After a stator coil has been drawn into its slot, something must close the slot's mouth, hold the wires out of the air gap and insulate them from the tooth tips. The mouth is 2.2 mm wide. Behind it, at radius 30 mm from the motor's axis, the slot is 5.6 mm wide and opens outward by 10° a side. A 0.5 mm insulating liner already covers both walls up to the tooth tips and stands 2 mm out of the 50 mm stack at each end. The piece is driven in endways past the wires, before the winding is impregnated with resin. Class F temperatures and a 200 V link apply, with 18 slots in a motor and 5,000 motors a year.

A flat strip would close the mouth, but its edges would only touch the liner's, and leakage could creep straight from copper to iron. I fold the strip into a channel instead. Its back lies under the tooth tips, 4.6 mm wide across a 2.2 mm mouth, so it can't fall into the air gap. Its legs run 2.5 mm down inside the liner, and that lap is the creepage path.

The material is polyester laminate, 0.5 mm thick, cut and creased over a hot form. The legs follow the slot's 10° walls and so lie flat on the liner. The outer corners have a 1 mm radius. At 54 mm it is as long as the liner, which keeps the lap complete where the wires leave the stack. The channel's hollow stays free for wires.

The part in CadQuery (millimetres):

```python
"""Slot wedge. A channel that closes the slot; its legs lap inside the liner."""

from math import cos, radians, tan
import cadquery as cq

SHEET = 0.5
SHEETS = 100
STACK = SHEET * SHEETS
SLOTS = 18
SLOT_TOP = 30
SLOT_TOP_W = 5.6
LINER_T, CUFF = 0.5, 2
SLOT_LENGTH = STACK + 2 * CUFF
WEDGE_T, WEDGE_R, WEDGE_LAP = 0.5, 1, 2.5  # the lap inside the liner is the creepage path from copper to iron
SLOT_SIDE = 180 / SLOTS  # the slot opens by this angle a side, so the teeth are parallel


def slope(degrees):
    return tan(radians(degrees))


def slot_half_width(x, inset):
    return SLOT_TOP_W / 2 + (x - SLOT_TOP) * slope(SLOT_SIDE) - inset / cos(radians(SLOT_SIDE))


def wedge_shape(inset=0.0):
    """The outside of a wedge, under the tooth tips and inside the liner, or what lies this far inside it."""
    top, end = SLOT_TOP + inset, SLOT_TOP + WEDGE_LAP
    near, far = slot_half_width(top, LINER_T + inset), slot_half_width(end, LINER_T + inset)
    return (
        cq.Sketch()
        .polygon([(top, -near), (end, -far), (end, far), (top, near), (top, -near)])
        .vertices("<X")
        .fillet(WEDGE_R - inset)
        .reset()
    )


wedge = (
    cq.Workplane("XY")
    .placeSketch(wedge_shape())
    .extrude(SLOT_LENGTH)
    .cut(cq.Workplane("XY").placeSketch(wedge_shape(WEDGE_T)).extrude(SLOT_LENGTH))
)

result = wedge
```
